One fork of a 1,400 kg stacker, which straddles a support leg when lowered. Distances are from the heel (the carriage's front face) and down from the fork's top.

- It carries 700 kg, spread over 1,200 mm.
- Heel plates are attached on both sides, back to 84 mm behind the heel. Stiffeners help it up to 320 mm ahead; beyond that it carries alone.
- The leg is 124 mm wide and its top is 10 mm down. A 12 mm lead tube needs room beside it.
- Load rollers, 80 mm across and 70 mm wide, sit in the leg at 618 and 722 mm. Their tops are 10 mm down and rock up by 4 mm.
- The lead tube rises 68 mm behind the heel, 14 mm in from the inner edge.
- A separate nose closes the tip at 1,150 mm.
- The floor is 90 mm down.
- One design must serve left and right.

Only 10 mm lie between the leg and the fork's top, so the depth has to come from flanges beside the leg. The fork is an upturned channel of 8 mm S355, laser-cut and bent to 18 mm inside. It is 180 mm wide, which leaves 20 mm each side of the leg for the lead tube. The flanges are 70 mm deep and end 20 mm over the floor.

Where the stiffeners end, the load beyond gives 2.2 kN m. On 20 cm³ that is 110 MPa, well under the steel's yield.

The top's underside is just 2 mm over the rollers, which rise 4, so two windows of 80 × 50 mm let them through. Ahead of the flanges the top narrows into a tongue for the nose, and the flanges' last 180 mm slope up. Both rear corners are notched for the lead tube, although each fork uses one, so a single part fits either side.

CAD program (FreeCAD, mm):

```python
"""Fork. Its top is at z = 0; y runs from the truck's steering axis toward the tip, with the heel at y = 680."""

import math

import FreeCAD as App
import Part
from FreeCAD import Vector

SIDES = (-1, 1)
UP = Vector(0, 0, 1)
PLATE = 8
WHEELBASE = 1350
LOAD_ROLLER_W = 70
TANDEM = 52
FORK_W = 180
FORK_H = 70
FORK_L = 1150
FORK_BEND = 18
FORK_START = 596
HEEL_Y = 680
FORK_TIP = HEEL_Y + FORK_L
TONGUE = 110
TIP_HALF = 38
FORK_NOTCH_L, FORK_NOTCH_W = 36, PLATE + FORK_BEND + 4


def mirrored(corners):
    """The right half of an outline, followed by its left half."""
    return [*corners, *[(-c[0], *c[1:]) for c in reversed(corners)]]


def profile(*corners):
    """A face from its corners; a third number rounds that corner."""
    points = [Vector(c[0], c[1], 0) for c in corners]
    bends = []
    for i, (corner, point) in enumerate(zip(corners, points)):
        start = middle = finish = point
        if len(corner) > 2 and corner[2]:
            radius = corner[2]
            back = (points[i - 1] - point).normalize()
            ahead = (points[(i + 1) % len(points)] - point).normalize()
            angle = back.getAngle(ahead) / 2
            start = point + back * (radius / math.tan(angle))
            finish = point + ahead * (radius / math.tan(angle))
            middle = point + (back + ahead).normalize() * (radius / math.sin(angle) - radius)
        bends.append((start, middle, finish))
    edges = []
    for (start, middle, finish), following in zip(bends, bends[1:] + bends[:1]):
        if start != finish:
            edges.append(Part.Arc(start, middle, finish).toShape())
        edges.append(Part.LineSegment(finish, following[0]).toShape())
    return Part.Face(Part.Wire(edges))


def strip(thickness, radius, *path):
    """The section of a bent sheet: it lies to the left of the path, with this inside radius."""
    points = [Vector(x, y, 0) for x, y in path]
    lefts = [UP.cross(b - a).normalize() for a, b in zip(points, points[1:])]
    near, far = [], []
    for point, a, b in zip(points, [lefts[0], *lefts], [*lefts, lefts[-1]]):
        turn, other = a.cross(b).z, point + (a + b) * (thickness / (1 + a.dot(b)))
        near.append((point.x, point.y, 0 if abs(turn) < 1e-9 else radius + thickness * (turn > 0)))
        far.append((other.x, other.y, 0 if abs(turn) < 1e-9 else radius + thickness * (turn < 0)))
    return profile(*near, *reversed(far))


def block(x0, x1, y0, y1, z0, z1, r=0):
    """A box between two corners, its upright edges rounded."""
    face = profile((x0, y0, r), (x1, y0, r), (x1, y1, r), (x0, y1, r))
    return face.translated(Vector(0, 0, z0)).extrude(UP * (z1 - z0))


half, end, flat = FORK_W / 2, FORK_TIP - TONGUE, FORK_W / 2 - PLATE - FORK_BEND

section = strip(PLATE, FORK_BEND, (half, -FORK_H), (half, 0), (-half, 0), (-half, -FORK_H))
section.Placement = App.Placement(Vector(0, FORK_START, 0), App.Rotation(Vector(1, 0, 0), 90))
fork = section.extrude(Vector(0, end - FORK_START, 0))

tip = profile(*mirrored([(flat - 10, end), (flat - 10, end + TONGUE / 2, 20), (TIP_HALF - 2, FORK_TIP - 4, 16)]))
fork = fork.fuse(tip.extrude(Vector(0, 0, -PLATE))).removeSplitter()

cuts = []
for y in (WHEELBASE - TANDEM, WHEELBASE + TANDEM):  # the load rollers rock up into these when the forks are down
    cuts.append(block(-LOAD_ROLLER_W / 2 - 5, LOAD_ROLLER_W / 2 + 5, y - 25, y + 25, -PLATE, 0, 8))

wedge = Part.makePolygon([
    Vector(-half, end - 180, -FORK_H),
    Vector(-half, end, -FORK_H),
    Vector(-half, end, 22 - FORK_H),
    Vector(-half, end - 180, -FORK_H),
])
cuts.append(Part.Face(wedge).extrude(Vector(FORK_W, 0, 0)))

for side in SIDES:  # the conduit rises through the inner notch; one fork serves either side
    cuts.append(block(*sorted((side * (half - FORK_NOTCH_W), side * half)), FORK_START, FORK_START + FORK_NOTCH_L, -FORK_NOTCH_W, 0))

result = fork.cut(cuts).removeSplitter()
Part.show(result)
```
